Under a conveyor, a sheet steel tray encloses the drive chain and its slipping hub. Its outer side is open; design the cover that closes it, removable with a spanner. 120 a year.

Datum: the vertical line through the drive shaft, and the underside of the frame. The tray is 278 mm high. At the bottom its walls are 81.5 mm either side of the line. Going up they lean outward, the near one by 19.5 degrees and the far one by 9.5. Each wall has two 1/4-20 nuts, 87 and 187 mm below the frame and 9 mm in from the open edge; screws enter square to the wall.

The hub ends 8 mm inside the open edge. The cover may stand 40 mm beyond that edge, but must stay below the frame. No gap over 12 mm. Expect boots and oil, no other load.

The screws enter from the sides, so the cover needs a lip along each leaning wall. It is a tapering face with two folded lips, about 310 mm wide at the top and 163 mm at the bottom, in 2 mm DC01, a sheet that folds cleanly.

The lips are 22 mm deep and lie on the outside of the tray's walls, overlapping them by 18 mm. Each has two 7.15 mm holes, 13 mm behind the outer face. That sets the cover's inside 2 mm off the tray's edge, so it never has to seat there, and 10 mm clear of the hub.

There is no lip at the bottom; the face simply runs 8 mm past the tray, which hides the 2 mm gap from a boot. The top edge stops 1 mm below the frame, so the cover pulls straight off.

Everything is lasered flat, then bent twice. The two lips also stiffen the face along its leaning edges; the top edge, the longest at about 310 mm, stays plain.

CAD program (CadQuery, mm):

```python
"""Drive guard cover. Its face lies on z = 0; two lips reach back over the tray's walls."""

import math
import cadquery as cq

SCREW_HOLE = 7.15
TRAY_T = 2
TRAY_H = 278
TRAY_BOTTOM_W = 163
TRAY_LEANS = {-1: 19.5, 1: 9.5}  # near and far wall, degrees from upright
LID_LIP, LID_SKIRT = 22, 8
LID_SCREW_DROPS, LID_SCREW_INSET = (87, 187), 9


def facing(point, way):
    """A place at point whose z points that way."""
    return cq.Plane(origin=point, normal=way)


def tray_wall(side, drop, out=0):
    """A point of the near (-1) or far (1) wall's outside, drop below the frame, moved out by that much."""
    lean = math.radians(TRAY_LEANS[side])
    return cq.Vector(side * (TRAY_BOTTOM_W / 2 + (TRAY_H - drop) * math.tan(lean) + out / math.cos(lean)), -drop, 0)


def tray_normal(side):
    lean = math.radians(TRAY_LEANS[side])
    return cq.Vector(side * math.cos(lean), -math.sin(lean), 0)


def tray_outline(top, bottom, out):
    """The flat between the bends, anticlockwise from its upper near corner."""
    return [tray_wall(-1, top, out), tray_wall(-1, bottom, out), tray_wall(1, bottom, out), tray_wall(1, top, out)]


def folded_wall(a, b, height, t=TRAY_T):
    """A wall bent down, inside radius t, along the edge a to b of an anticlockwise flat whose outside lies on z = 0."""
    along = (b - a).normalized()
    inward = cq.Vector(0, 0, 1).cross(along)
    mid = math.sqrt(0.5)
    return (
        cq.Workplane(cq.Plane(origin=a - inward * (2 * t), xDir=inward, normal=along * -1))
        .moveTo(2 * t, 0)
        .lineTo(2 * t, t)
        .threePointArc((2 * t - t * mid, 2 * t - t * mid), (t, 2 * t))
        .lineTo(t, height)
        .lineTo(0, height)
        .lineTo(0, 2 * t)
        .threePointArc((2 * t - 2 * t * mid, 2 * t - 2 * t * mid), (2 * t, 0))
        .close()
        .extrude(-(b - a).Length)
    )


def lid_screw_places(z, out):
    return [facing(tray_wall(side, drop) + tray_normal(side) * out + cq.Vector(0, 0, z), tray_normal(side))
            for side in (-1, 1) for drop in LID_SCREW_DROPS]


flat = tray_outline(1, TRAY_H + LID_SKIRT, -TRAY_T)
cover = cq.Workplane("XY").polyline(flat).close().extrude(-TRAY_T)
for a, b in (flat[:2], flat[2:]):
    cover = cover.union(folded_wall(a, b, LID_LIP))
for place in lid_screw_places(-2 * TRAY_T - LID_SCREW_INSET, TRAY_T):
    cover = cover.cut(cq.Workplane(place).circle(SCREW_HOLE / 2).extrude(-2 * TRAY_T))

result = cover
```
